- The head of an indoor robot: it carries a curved touch screen and houses the screen's driver board. 200 a year.
- Datum: the centre of the flat neck it stands on, 75 mm in radius; front is −y.
- Screen: flexible, 1.15 mm thick, 97 mm high and about 206 mm long, bonded round the front at a radius of about 76 mm. Its face should lie flush with the head. A flat cable leaves the middle of its upper edge and turns inward.
- Driver board: 70 × 50 mm, holes 62 × 42 mm apart, centred at y = −15, underside 12 mm up, held by 2.9 mm tapping screws.
- A lead comes up through the neck at y = 30. Its plug needs a 35 mm hole.
- Three M4 screws rise through the neck at radius 55 mm, one of them at the rear, into posts that clamp a separate cap on top.
- Wiped daily.

The screen decides the process. It needs a true, smooth seat with a sharp step at its edges, and vacuum forming would blur that. A mould also gives the board's bosses in the same shot.

To keep the tool simple, nothing may hook in it. The body is a cup 98 mm high that widens from 75.5 to 76.5 mm in radius. The seat is 1.2 mm deep, runs over the full height, and its two upright edges lean forward by 1.2 mm as they rise. So two plates without slides are enough.

The wall is 3.5 mm, which leaves 2.3 mm behind the screen. The floor is 2.5 mm.

Four hollow bosses rise to 12 mm, with 2.3 mm bores for the tapping screws. A notch 24 mm wide and 9 mm deep in the upper rim lets the flat cable in; it opens upward, so the screen is bonded first and the cable folded over. The floor has the 35 mm hole and three of 4.5 mm.

CAD program (CadQuery, mm):

```python
"""Head body."""

import math
import cadquery as cq

CLEAR = {3: 3.4, 4: 4.5, 5: 5.5, 6: 6.6}
HEAD_R, HEAD_TOP_R, HEAD_H, HEAD_WALL, HEAD_FLOOR = 75.5, 76.5, 98, 3.5, 2.5
SCREEN_T, SCREEN_EDGE = 1.2, 15
HEAD_POST_R = 55
NECK_HOLE, NECK_HOLE_Y = 35, 30  # passes either plug of the head's lead
DISPLAY_HOLES = (62, 42)
DISPLAY_Y = -15
DISPLAY_Z = 12


def head_cone(inset=0, start=0, end=HEAD_H):
    radius = lambda z: HEAD_R - inset + (HEAD_TOP_R - HEAD_R) * z / HEAD_H
    return (
        cq.Workplane("YZ")
        .polyline([(0, start), (radius(start), start), (radius(end), end), (0, end)])
        .close()
        .revolve(360, (0, 0, 0), (0, 1, 0))
    )


def screen_sector(play=0):
    """All that lies in front of the screen's two upright edges, which have draft."""
    return (
        cq.Workplane("YZ")
        .polyline([(-100, -1), (-SCREEN_EDGE - play, -1), (-SCREEN_EDGE - play - 1.2, HEAD_H + 1), (-100, HEAD_H + 1)])
        .close()
        .extrude(100, both=True)
    )


def head_room():
    """The hollow of the head, with the notch for the screen's flat cable."""
    room = head_cone(HEAD_WALL, HEAD_FLOOR).faces("<Z").edges().fillet(1.2)

    # bosses for the display board
    height = DISPLAY_Z - HEAD_FLOOR
    boss = cq.Solid.makeCone(3, 2.8, height)
    places = cq.Workplane("XY", origin=(0, DISPLAY_Y, HEAD_FLOOR)).rarray(*DISPLAY_HOLES, 2, 2)
    bosses = places.eachpoint(lambda loc: boss.moved(loc))
    pilots = places.circle(1.15).extrude(height)

    inset = 9 / math.tan(math.radians(85))
    notch = (
        cq.Workplane("XZ", origin=(0, -HEAD_R + 10, HEAD_H))
        .polyline([(-12, 0), (-12 + inset, -9), (12 - inset, -9), (12, 0)])
        .close()
        .extrude(15)
    )
    return room.cut(bosses).union(pilots).union(notch)


seat = screen_sector().cut(head_cone(SCREEN_T))  # the screen's seat
holes = (
    cq.Workplane("XY")
    .moveTo(0, NECK_HOLE_Y)
    .circle(NECK_HOLE / 2)
    .polarArray(HEAD_POST_R, 90, 360, 3)
    .circle(CLEAR[4] / 2)
    .extrude(1.5 * HEAD_FLOOR, both=True)
) if False else (
    cq.Workplane("XY")
    .pushPoints([(0, NECK_HOLE_Y)])
    .circle(NECK_HOLE / 2)
    .extrude(1.5 * HEAD_FLOOR, both=True)
    .union(
        cq.Workplane("XY")
        .polarArray(HEAD_POST_R, 90, 360, 3)
        .circle(CLEAR[4] / 2)
        .extrude(1.5 * HEAD_FLOOR, both=True)
    )
)

result = head_cone().cut(seat).cut(head_room()).cut(holes)
```
